Each end of a drone's battery cage is closed by one of these, and the rear one comes off at every battery change. The cage is 184 mm wide. At its corners stand 8 mm square posts, centred 86.5 mm to each side of the middle, with M3 threads 16 and 86 mm above the cage floor. The battery's leads pass over the wall about 110 mm above that floor. A strap holds the 7.5 kg battery; should it slip, the wall must stop the pack, 74 N. The battery warms in use and needs air. Every gram counts, and spray reaches the cage. The yearly number is 400.

The wall is a light fence, so flat sheet is enough. I rout it from 1.5 mm carbon-epoxy, which needs no tool and doesn't corrode. At 184 x 102 mm it passes under the leads.

Slanting slots, 7 mm wide at 45 degrees, let air through to the battery and take out weight. The narrowest web between them is about 3 mm. Slots near the border are shortened, which keeps a solid band of 17.5 mm at the sides, where the screws sit, and 7.5 mm at top and bottom.

Four 3.4 mm holes match the posts' M3 threads. If the battery leans on the wall with 74 N, each screw head holds back 18.5 N, about 1 MPa on the sheet under it. Both ends use the same piece; the rear one can take thumb screws in the same holes.

CAD program (CadQuery, mm):

```python
"""Cage end wall, drawn lying flat: y is the height above the cage floor, and x runs from the cage's middle."""

import math
import cadquery as cq

CLEAR = {3: 3.4, 4: 4.5, 5: 5.5}
CAGE_W = 184
CAGE_H = 102
WALL_T = 1.5
POST = 8
POST_X = CAGE_W / 2 - WALL_T - POST / 2
END_SCREWS = (16, 86)
SLOT_L, SLOT_W, SLOT_PITCH, SLOT_ROW, SLOT_SHIFT, SLOT_MARGIN = 20, 7, 23, 22, 8, (21, 11)


def cos(angle):
    return math.cos(math.radians(angle))


def wall_slots(width):
    """Middle and length of each slanting slot; those at the border are shortened to keep the margin."""
    room, slots = (width / 2 - SLOT_MARGIN[0], CAGE_H / 2 - SLOT_MARGIN[1]), []
    for row in range(-2, 3):
        for column in range(-5, 6):
            x, y = SLOT_PITCH * column + SLOT_SHIFT * row + 4, SLOT_ROW * row
            low, high = max(-SLOT_L / 2 * cos(45), -room[0] - x, -room[1] - y), min(SLOT_L / 2 * cos(45), room[0] - x, room[1] - y)
            if high - low > 1:
                slots.append(((x + (low + high) / 2, CAGE_H / 2 + y + (low + high) / 2), (high - low) / cos(45)))
    return slots


width = CAGE_W
post = POST_X
heights = END_SCREWS

slots = cq.Workplane("XY")
for middle, length in wall_slots(width):
    slots = slots.moveTo(*middle).slot2D(length + SLOT_W, SLOT_W, 45)

wall = (
    cq.Workplane("XY")
    .box(width, CAGE_H, WALL_T, centered=(True, False, False))
    .edges("|Z")
    .fillet(2)
    .cut(slots.extrude(WALL_T))
    .faces(">Z")
    .workplane(origin=(0, 0, 0))
    .pushPoints([(side * post, z) for side in (-1, 1) for z in heights])
    .hole(CLEAR[3])
)

result = wall
```
